A stabilising castor under each front corner of a driverless pallet truck needs a seat in the welded chassis. Take x from the truck's centre, y forward from the fork heel and z from the floor. The seat joins a steel bulkhead whose front face is y = 205 and a side plate whose inner face is x = 386 and which ends at y = 345. The castor is centred at x = 280, y = 315, and its mounting face, shim included, is at z = 154. It has four M10 bolts on 105 x 80 mm (x by y), 13 mm of which pass its plate and shim's far side, and a 60 mm spring housing that rises through the seat. Its wheel trails by 35 mm and can push up with 4.4 kN. A 5 mm cable runs down at x = 378, y = 285, and the steered drive unit sweeps a 150 mm radius about x = 0, y = 310. We need 400 a year.

With its wheel swung forward, the castor pushes up 145 mm from the bulkhead: 4.4 kN x 145 mm = 638 N m. Counting only the 171 mm weld line there, 15 mm plate sees 99 MPa, while 8 mm would see 350 MPa, above the yield of S235. The second weld, along the side plate, is a reserve.

At 15 mm the plate also takes the M10 threads directly, so no nuts have to be held above it. A 62 mm hole clears the spring housing by 1 mm all round.

The outline is a laser-cut flat. It starts at x = 215, well outside the drive unit's sweep, and runs forward to y = 370, past the front bolts. The outer front corner is cut off from y = 345, where the side plate ends and there is nothing left to weld to. A 16 mm square notch with rounded inner corners lets the cable pass. Plate and holes are alike from both faces, so one piece turns over for the other side.

The part in FreeCAD (millimetres):

```python
"""Castor shelf, on the +x side. x and y are the truck's; z = 0 is the middle of the plate's thickness, 161.5 above the floor."""

import FreeCAD as App
import Part
from FreeCAD import Vector

OUTER_X = 398
WALL_Y = 195
WALL_T = 10
WALL_FACE = WALL_Y + WALL_T
CHEEK_T, CHEEK_Y1 = 12, 345
CHEEK_X = OUTER_X - CHEEK_T
DECK_X = 215
DECK_T = 15
CASTOR_X = 280
CASTOR_Y = 315
CASTOR_HOLES = (105, 80)
CASTOR_CARTRIDGE = (60, 95)
EDGE_LEAD_Y = 285
SIDES = (1, -1)


def grid(width, height, about=(0, 0)):
    return [(about[0] + a * width / 2, about[1] + b * height / 2) for a in SIDES for b in SIDES]


def prism(corners, start, end):
    """A plate between two heights, its outline through corners (x, y) or (x, y, radius)."""
    points = [Vector(c[0], c[1], start) for c in corners]
    face = Part.Face(Part.makePolygon(points + points[:1]))
    solid = face.extrude(Vector(0, 0, end - start))
    for x, y, radius in (c for c in corners if len(c) == 3):
        middle = Vector(x, y, (start + end) / 2)
        edges = [e for e in solid.Edges if e.CenterOfMass.distanceToPoint(middle) < 0.001]
        solid = solid.makeFillet(radius, edges)
    return solid


def holes(diameter, places, depth):
    return [Part.makeCylinder(diameter / 2, depth, Vector(*at)) for at in places]


def shelf_outline(front):
    cable_notch = [(CHEEK_X, EDGE_LEAD_Y - 8), (CHEEK_X - 16, EDGE_LEAD_Y - 8, 6), (CHEEK_X - 16, EDGE_LEAD_Y + 8, 6), (CHEEK_X, EDGE_LEAD_Y + 8)]
    return [(DECK_X, WALL_FACE), (CHEEK_X, WALL_FACE), *cable_notch, (CHEEK_X, CHEEK_Y1), (CHEEK_X - (front - CHEEK_Y1) * 1.8, front), (DECK_X, front, 10)]


shelf = prism(shelf_outline(CASTOR_Y + 55), -DECK_T / 2, DECK_T / 2)
shelf = shelf.cut(holes(10, [(x, y, -DECK_T / 2) for x, y in grid(*CASTOR_HOLES, (CASTOR_X, CASTOR_Y))], DECK_T))
shelf = shelf.cut(holes(CASTOR_CARTRIDGE[0] + 2, [(CASTOR_X, CASTOR_Y, -DECK_T / 2)], DECK_T))

result = shelf
Part.show(result)
```
